Design the abutment for a chain-tensioning screw inside a vehicle's wheel leg. The screw pushes a motor's mounting plate upward along the leg's steel side plate, which tightens the drive chain.

Requirements:
- The side plate is S355, 6 mm thick, and upright. The abutment is fixed to its inner face for good.
- The M8 screw is vertical, its axis 7 mm from that face. Its head is below, where the leg's floor has a 15 mm wide slot for it, and its tip bears on the motor plate's lower edge. Four more M8 screws clamp the motor plate to the side plate once the chain is set.
- The free height between the leg's floor and the motor plate at its lowest is 16 mm.
- The chain's peak pull is 3.7 kN, downward along the screw.
- The setting must hold under vibration. The leg is closed but can be damp.
- Quantity: 80 a year.

A threaded block welded to the side plate is enough. It is S355 like the plate, laser-cut from 10 mm stock, 30 mm wide and 20 mm deep.

Ten millimetres fits the 16 mm of free height and gives the M8 thread eight full pitches. The screw's axis is close to the plate, so the lever is short. At the root the bending stress is 3,700 N × 7 mm / (30 × 10² / 6 mm³) = 52 MPa.

The closeness has a price: only 3 mm of metal remains between the thread and the welded face. The thread is therefore tapped after welding, so the weld's heat and shrinkage can't spoil it. The lug is a plain rectangle, and the coat goes on with the leg's, with the thread plugged.

The thread alone doesn't hold the setting under vibration. The screw therefore goes in with medium thread-locking compound, renewed at each setting, and the motor plate's four clamping screws are tightened last.

The part in OpenSCAD (millimetres):

```openscad
// Jack lug, in the leg's place: x points outboard from the steering axis and z up from the ground. The side plate's inner face is at x = ARM_X, and the top of the leg's floor at z = KNEE.

$fn = 96;

SKIN = 2;
BOX_BOTTOM = 610;
ARM_X = 105;
JACK_LUG = [20, 30, 10];
JACK_X = 98;

KNEE = BOX_BOTTOM + SKIN;
JACK_Z = KNEE + 2;

eps = 0.01;

module drill(d, depth) {
    translate([0, 0, -eps])
        cylinder(d = d, h = depth + 2 * eps);
}

deep = JACK_LUG[0];
width = JACK_LUG[1];
t = JACK_LUG[2];

difference() {
    translate([ARM_X - deep, -width / 2, JACK_Z])
        cube(JACK_LUG);
    translate([JACK_X, 0, JACK_Z])
        drill(8, t);
}
```
